Fifty search drones a year fly through air at 100 °C. This part keeps the heat of the hull's floor from the electronics above it.

Datum: centre of the floor's upper face, x to the left, y to the rear.

- Floor: two half circles of radius 59.3 mm, centres at y = ±43.5, joined by straight sides. A 2 mm fillet runs round its edge.
- Four posts, 9 mm in diameter and 5 mm high, at (−15, −26), (−28, 40), (5, 40) and (5, −24). Spacers stand on them and carry the electronics frame.
- Two radar posts, 6 mm in diameter and 6.2 mm high, at (±4.4, 60). The radar looks down through this part.
- A 5 mm wall lining, with its outer face at radius 59.2 mm, stands on this part's edge and must leave no gap.
- Heat passed: 15 W at most with 60 K across it.

The part must insulate, let radar through and lie flat between posts. Felt does all three and is cut flat from sheet.

At 5 mm its top is flush with the frame's posts, so the spacers clamp on plastic and not on felt. With 0.045 W/mK and 0.020 m², it passes 0.045 / 0.005 × 0.020 × 60 = 11 W.

The outline has end radii of 57.2 mm. That keeps it just inside the floor's fillet, so the edge doesn't ride up. The wall lining covers radii from 54.2 to 59.2 mm and so stands on the outer 3 mm of this piece, which closes the corner.

The four post holes are 9.4 mm, with 0.2 mm of play all round. The two radar posts share one slot, 6.4 mm wide: separate holes would leave a strip only 2.4 mm wide between them, which would tear.

CAD program (FreeCAD, mm):

```python
"""Floor shield."""

import FreeCAD as App
import Part
from FreeCAD import Vector

TUB_END = 43.5  # centre of each round end
RADAR_HOLES = [(-4.4, 68), (4.4, 68)]
RADAR_POST_D = 6
HEIGHT_RADAR_Y = 60
BLANKET = 5
SHIELD_PLAY = 0.2
FLOOR_SHIELD_R, FLOOR_BOSS_D = 57.2, 9
POSTS = [(-15, -26), (-28, 40), (5, 40), (5, -24)]
HEIGHT_RADAR_HOLES = [(x, HEIGHT_RADAR_Y) for x, _ in RADAR_HOLES]


def slot(start, end, radius, height):
    """Upright slot between two end centres, standing on z = 0."""
    a, b = Vector(*start, 0), Vector(*end, 0)
    along = (b - a).normalize() * radius
    side = Vector(-along.y, along.x, 0)
    wire = Part.Wire([
        Part.Arc(a + side, a - along, a - side).toShape(),
        Part.LineSegment(a - side, b - side).toShape(),
        Part.Arc(b - side, b + along, b + side).toShape(),
        Part.LineSegment(b + side, a + side).toShape(),
    ])
    return Part.Face(wire).extrude(Vector(0, 0, height))


shield = slot((0, -TUB_END), (0, TUB_END), FLOOR_SHIELD_R, BLANKET)
holes = [Part.makeCylinder(FLOOR_BOSS_D / 2 + SHIELD_PLAY, BLANKET, Vector(x, y, 0)) for x, y in POSTS]
holes.append(slot(*HEIGHT_RADAR_HOLES, RADAR_POST_D / 2 + SHIELD_PLAY, BLANKET))

result = shield.cut(holes)
Part.show(result)
```
